Background: a welding robot carries its wire spool on a 12 mm spindle. The part wanted is the front plate of the stack that the spindle passes through.

Requirements:
- Load: 200 N from the spool.
- Behind it lie a 4 mm guide arm with a round end of 100 mm diameter, then a 6 mm steel head tapped M6.
- Three hexagon pillars, 10 mm across flats, stand on its front at 120° on a 74 mm circle round the spindle. Their M6 studs are 14 mm long, pass through plate and arm, and must use the head's full thread.
- The guide arm can be set in steps of 30°; the pillars stay where they are.
- The fitter should not have to search for the plate's right position.
- Indoor workshop, 1,000 pieces a year.

The studs settle the thickness: 14 mm less 4 for the arm and 6 for the head leaves 4 mm. A 4 mm disc of S235 clamped at three points is ample for a 200 N spool. It is laser-cut and powder coated against rust.

The diameter is 100 mm, the same as the arm's round end, so the two share one even edge. The pillars reach 85.5 mm over their corners, so they sit fully on the plate with about 7 mm to spare.

Only three stud holes are needed, but I cut twelve of 6.6 mm, one every 30°. The plate then lets the studs through in any of twelve positions, and the extra holes cost only seconds of cutting. Between neighbouring holes 12.5 mm of steel remains, and 9.7 mm to the rim. The centre hole is cut at 12.5 mm. A 12 mm hole is too tight for the 12 mm spindle: there is no play to begin with, and a powder coat of about 0.1 mm on the wall narrows the hole to 11.8 mm. At 12.5 mm, about 0.3 mm of play is left after coating. The arm and the head behind it are coated too and have a 12 mm hole, so I ask their designers to cut theirs at 12.5 mm as well, or the spindle still won't pass through the stack.

The part in CadQuery (millimetres):

```python
"""Hub plate."""

import cadquery as cq

CLEAR = {3: 3.4, 4: 4.5, 5: 5.5, 6: 6.6, 8: 9, 10: 11}

HUB_PLATE_T = 4
SPINDLE_D = 12
SPINDLE_HOLE_D = SPINDLE_D + 0.5  # room for the powder coat and some play
HUB_PLATE_D = 100
SPOOL_PCD = 74

plate = (
    cq.Workplane("XY")
    .circle(HUB_PLATE_D / 2)
    .extrude(HUB_PLATE_T)
    .faces(">Z")
    .workplane(origin=(0, 0, HUB_PLATE_T))
    .polarArray(SPOOL_PCD / 2, 80, 360, 12)
    .hole(CLEAR[6])
    .faces(">Z")
    .workplane(origin=(0, 0, HUB_PLATE_T))
    .hole(SPINDLE_HOLE_D)  # for the spool's spindle
)

result = plate
```
